Fingers turn each of the two steel screws of a door-fitting jig through one of these, with up to 1 N m. Heights run from the face of the screw's collar, which can seat on a metal plate: the collar is 10 mm across and 6.2 mm high, and a hexagon 13 mm across flats tops it for another 4 mm. The plate must not be rubbed, the two screws stand 27.5 mm apart, and the grip has to work with dusty hands; 20,000 are needed a year, at the price of a cheap trade tool.

At 20,000 a year and a low price, I mould the knob in ABS straight over the screw's head. That needs no fixing, and the plastic under the hexagon keeps it from pulling off. The hexagon passes 1 N m with a peak pressure of about 9 MPa, taking it to rise toward the corners over half of each flat.

The hub starts 1.2 mm above the collar's face, so only steel can touch the plate. It is 14 mm across, leaving about 2 mm of plastic round the collar. The grip above is 19.6 mm across, which gives about 2 mm over the hexagon's corners and top.

Eighteen ribs stand 0.8 mm proud for dusty fingers and bring the knob to 21.2 mm. Two neighbours then have 6 mm between them. The mould parts at the foot of the ribs, and the sides have 1 degree of draft in both directions from there.

CAD program (CadQuery, mm):

```python
"""Knob."""

import math

import cadquery as cq

collar_d, collar_height = 10, 1.2  # part of the screw: it seats in the mould and seals it
hub_d, hub_height, hub_chamfer, hub_root_r = 14, 5, 0.6, 0.5
grip_d, grip_top, knob_height, knob_edge_r = 19.6, 12, 12.4, 0.5
ribs, rib_d, rib_circle, rib_top, rib_slope = 18, 2, 19.2, 10.2, 50
draft = 1
head_af, head_height, head_z = 13, 4, 6.2  # hexagon buried in the knob


def screw_head():
    """Collar and hexagon, the same on both screws."""
    collar = cq.Workplane("XY").circle(collar_d / 2).extrude(head_z)
    hexagon = (
        cq.Workplane("XY", origin=(0, 0, head_z))
        .polygon(6, head_af / math.cos(math.pi / 6))
        .extrude(head_height)
    )
    return collar.union(hexagon)


slope = math.radians(rib_slope)
above_rib = (
    cq.Workplane(
        cq.Plane(
            origin=(rib_d / 2, 0, rib_top),
            xDir=(0, 1, 0),
            normal=(math.sin(slope), 0, math.cos(slope)),
        )
    )
    .rect(4 * rib_d, 4 * rib_d)
    .extrude(4 * rib_d)
)
rib = (
    cq.Workplane("XY", origin=(0, 0, hub_height))
    .circle(rib_d / 2)
    .extrude(grip_top - knob_edge_r - hub_height, taper=draft)
    .cut(above_rib)
)

# Hub and grip, slightly crowned
draft_tan = math.tan(math.radians(draft))
hub_bottom_r = hub_d / 2 - (hub_height - collar_height) * draft_tan
top_r = grip_d / 2 - (grip_top - hub_height) * draft_tan
crown = knob_height - grip_top
crown_r = (top_r**2 + crown**2) / (2 * crown)
crown_mid_z = knob_height - crown_r + math.sqrt(crown_r**2 - (top_r / 2) ** 2)
knob = (
    cq.Workplane("XZ")
    .moveTo(0, collar_height)
    .lineTo(hub_bottom_r, collar_height)
    .lineTo(hub_d / 2, hub_height)
    .lineTo(grip_d / 2, hub_height)
    .lineTo(top_r, grip_top)
    .threePointArc((top_r / 2, crown_mid_z), (0, knob_height))
    .close()
    .revolve(360, (0, 0, 0), (0, 1, 0))
)
knob = knob.edges("%CIRCLE").filter(lambda e: abs(e.radius() - top_r) < 1e-4).fillet(knob_edge_r)
knob = knob.edges("%CIRCLE").filter(lambda e: abs(e.radius() - hub_d / 2) < 1e-4).fillet(hub_root_r)
knob = knob.edges("<Z").chamfer(hub_chamfer)

knob = knob.union(
    cq.Workplane("XY")
    .polarArray(rib_circle / 2, 0, 360, ribs)
    .eachpoint(lambda loc: rib.val().moved(loc))
)

# Room of the screw that it is moulded over
result = knob.cut(screw_head())
```
